Whoever tests a converter board needs a firm point for a hook clip, which wants at least 5 mm of bare metal above the board's top face. The point is soldered into a plated 1.2 mm hole through a board 1.6 thick, from below, and an earthed metal base lies 10 mm under the board. It sees only measuring currents and the pull of a clip, and 1,000 are needed a year.

The pin is a stepped round part with no cross features, so it is turned from free-cutting brass C360 in one set-up, parted off and tinned to take solder.

The shank is 1 mm in diameter, which leaves 0.1 all round in the hole for solder to rise. A collar, 2 wide and 0.6 high, rests on the board's top. It sets the height during soldering and takes a downward push, which the joint alone would otherwise bear.

Above the collar 5.9 mm stays free for the hook. Below the board the tail sticks out 1.4, enough for a fillet, and stays 8.6 from the earthed base. Both ends have a 0.2 chamfer, so the pin finds its hole and the clip doesn't catch on a burr.

The model, in build123d:

```python
"""Test pin."""

from build123d import *

ON = (Align.CENTER, Align.CENTER, Align.MIN)
TAIL = 3  # leads end this far below the board's top
TEST_PIN_D = 1
TEST_PIN_H = 6.5
TEST_COLLAR_D = 2
TEST_COLLAR_H = 0.6
TEST_CHAMFER = 0.2

with BuildPart() as pin:
    with Locations((0, 0, -TAIL)):
        Cylinder(TEST_PIN_D / 2, TAIL + TEST_PIN_H, align=ON)
    chamfer(pin.edges().filter_by(GeomType.CIRCLE), TEST_CHAMFER)
    Cylinder(TEST_COLLAR_D / 2, TEST_COLLAR_H, align=ON)

result = pin.part
```
